On a hand-held compass, a folding lens arm and a thumb loop share one 4 mm tube, and this part holds that tube behind the round case, radius 23.75 mm. From the case's axis and base, the tube lies crosswise 34.4 mm out and 7.25 mm up, and the case takes two 2.5 mm rivets at the same height, 24.5 degrees either side of centre. The arm is 11.1 mm wide with a 0.5 mm washer space at each side, its curl has a 3.15 mm outside radius, and its leg, which leans 14 degrees toward the case when folded with its outer face 1.95 mm from the tube's axis, must be stopped after 70 to 80 degrees of lift; a lanyard can pull 333 N straight outward on the tube, in rain, on each of 50,000 compasses a year.

Rain and the nearby needle call for a non-magnetic metal that doesn't rust. Brass C260 strip, 1.5 mm thick, is formed in a progressive die, then drilled and reamed in line, since bending would shift holes made earlier.

The side walls stand 12.1 mm apart, for the arm and its washers. The back wall's inner face is 3.5 mm behind the tube's axis, 0.35 mm clear of the curl, and its top is 4.25 mm above the axis. The leg meets that edge after 14 + 39.5 + 20.7 = 74 degrees.

Curved flanges fit the case. Each wall carries 167 N, 3.05 mm from its rivet. At the rivet hole the flange's section modulus is 5.9 x 1.5² / 6 = 2.21 mm³, so the stress can reach 230 MPa, below the yield of half-hard brass, about 360 MPa. With 1.2 mm strip the modulus would be 5.9 x 1.2² / 6 = 1.42 mm³ and the wall 3.2 mm from its rivet: at 376 MPa the flanges could bend for good. This is the weak spot and needs a pull test.

The bracket is 15.1 mm wide over its side walls, 0.6 mm more than with 1.2 mm strip. The tube's designer is asked for a tube 0.6 mm longer, and the thumb loop's designer for a loop 0.6 mm wider, at its ends and its sides alike, so that its bends keep their distance from the tube.

CAD program (CadQuery, mm):

```python
"""Rear bracket."""

from math import atan2, cos, degrees, radians, sin, sqrt
import cadquery as cq

CASE_R = 23.75
RIVET_Z, BRACKET_H = 7.25, 8.5  # the rivets' height above the case's base, and the bracket's own height
RIVET_HOLE = 2.6
REAR_T, REAR_W, REAR_Y, REAR_BEND = 1.5, 15.1, 39.4, 1  # flanges of 1.2 mm strip could yield at the rivets
FLANGE_FLAT, FLANGE_ARC, REAR_RIVET_ANGLE = 1.3, 10, 24.5
FLANGE_CORNER = 1.2  # less than FLANGE_FLAT, so that the rounding stays on the flat
AXLE_Y, AXLE_Z = 34.4, RIVET_Z
AXLE_HOLE = 4.03
REAR_RIVETS = [90 - REAR_RIVET_ANGLE, 90 + REAR_RIVET_ANGLE]


def on_flange(r, angle, flat=0):
    """Point at radius r and angle, moved clockwise along the tangent by flat."""
    a = radians(angle)
    return r * cos(a) + flat * sin(a), r * sin(a) - flat * cos(a)


def rear_half():
    """Half of the rear bracket: back wall, side wall, and the flange on the case."""
    x, r, outer = REAR_W / 2 + REAR_BEND, CASE_R + REAR_T + REAR_BEND, REAR_BEND + REAR_T
    y = sqrt(r**2 + FLANGE_FLAT**2 - x**2)
    slant = degrees(atan2(x, y) + atan2(FLANGE_FLAT, r))
    start, end = 90 - slant, 90 - slant - FLANGE_ARC
    flange_r = CASE_R + REAR_T
    return (
        cq.Workplane("XY", origin=(0, 0, RIVET_Z - BRACKET_H / 2))
        .moveTo(0, REAR_Y)
        .lineTo(REAR_W / 2 - outer, REAR_Y)
        .tangentArcPoint((REAR_W / 2, REAR_Y - outer), relative=False)
        .lineTo(REAR_W / 2, y)
        .tangentArcPoint(on_flange(flange_r, start, -FLANGE_FLAT), relative=False)
        .lineTo(*on_flange(flange_r, start))
        .tangentArcPoint(on_flange(flange_r, end), relative=False)
        .lineTo(*on_flange(flange_r, end, FLANGE_FLAT))
        .lineTo(*on_flange(CASE_R, end, FLANGE_FLAT))
        .lineTo(*on_flange(CASE_R, end))
        .tangentArcPoint(on_flange(CASE_R, start), relative=False)
        .lineTo(*on_flange(CASE_R, start, -FLANGE_FLAT))
        .tangentArcPoint((REAR_W / 2 - REAR_T, y), relative=False)
        .lineTo(REAR_W / 2 - REAR_T, REAR_Y - outer)
        .tangentArcPoint((REAR_W / 2 - outer, REAR_Y - REAR_T), relative=False)
        .lineTo(0, REAR_Y - REAR_T)
        .close()
        .extrude(BRACKET_H)
    )


bracket = rear_half().faces(">X").edges("#Z").fillet(FLANGE_CORNER).mirror("YZ", union=True)

axle = (
    cq.Workplane("YZ", origin=(-REAR_W, AXLE_Y, AXLE_Z))
    .circle(AXLE_HOLE / 2)
    .extrude(2 * REAR_W)
)
bracket = bracket.cut(axle)

rivet = (
    cq.Workplane("YZ", origin=(CASE_R - REAR_T, 0, RIVET_Z))
    .circle(RIVET_HOLE / 2)
    .extrude(3 * REAR_T)
)
for angle in REAR_RIVETS:
    bracket = bracket.cut(rivet.rotate((0, 0, 0), (0, 0, 1), angle))

result = bracket
```
